When a router's carriage nears either end of its beam, something on its back has to trip a limit switch and, failing that, hit a buffer. That something is this part; we need 60 a year.

The beam's end plates are 810 apart. At each end the switch senses any metal 14 in front of the plate, and the buffer's pad stands 12 in front of it. The carriage must travel 600 between the switches.

Datum is the carriage's back face and a level midway between switch and buffer. Both lie 16 behind the face, the switch 10.5 above the level and the buffer 10.5 below. The buffer is 15 across, the switch 8. Guide blocks pass 24 below the level and a nut housing 25 above it. The beam's front is 33 behind the face. The carriage plate is 15.9 thick. The drive can push with 1,700 N.

The travel fixes the length: 810 − 2 × 14 − 600 = 182. One solid bar of that length serves both ends, so the distance between the two stops can't be set wrongly.

Its 38.1 x 25.4 section covers the whole buffer and the whole switch face, and stays 5 clear of the guide blocks and 7.6 clear of the beam. It is standard 6061-T6 flat bar, sawn to length and drilled. The sensors respond to aluminium as well as steel.

A buffer's steel rim is 15 outside and 11 inside, so full thrust presses on the end with 1,700 / 82 = 21 MPa. Two 5.5 holes, 40 apart, take M5 screws into the carriage. If friction let go, each would take half the thrust, 850 N, and, because the buffer pushes 10.5 below them, 1,700 × 10.5 / 40 = 446 N at right angles to it. Together that is 960 N, and they would shear at 960 / 14.2 = 68 MPa.

The part in build123d (millimetres):

```python
"""Striker. Its two ends trip the X limit switches and meet the X buffers."""

from build123d import *

CLEAR = {3: 3.4, 4: 4.5, 5: 5.5, 6: 6.6, 8: 9, 16: 17.5}
STRIKER_L, STRIKER_H, STRIKER_D, STRIKER_PITCH = 182, 38.1, 25.4, 40
X, Y, Z = Vector(1, 0, 0), Vector(0, 1, 0), Vector(0, 0, 1)
LOW, HIGH = (Align.CENTER, Align.CENTER, Align.MIN), (Align.CENTER, Align.CENTER, Align.MAX)


def at(point, z=Z, x=None):
    """A place whose z axis points along z."""
    z = Vector(z)
    return Plane(origin=Vector(*point), x_dir=x or (Y if abs(z.X) > 0.9 else X), z_dir=z).location


def facing(out, points):
    return [at(p, out) for p in points]


def row(pitch, count):
    return [pitch * (k - (count - 1) / 2) for k in range(count)]


def drill(out, points, d, depth):
    """Holes into a face that looks along out."""
    with Locations(*facing(out, points)):
        Cylinder(d / 2, depth, align=HIGH, mode=Mode.SUBTRACT)


with BuildPart() as striker:
    Box(STRIKER_L, STRIKER_H, STRIKER_D, align=LOW)
    drill(Z, [(u, 0, STRIKER_D) for u in row(STRIKER_PITCH, 2)], CLEAR[5], STRIKER_D)

result = striker.part
```
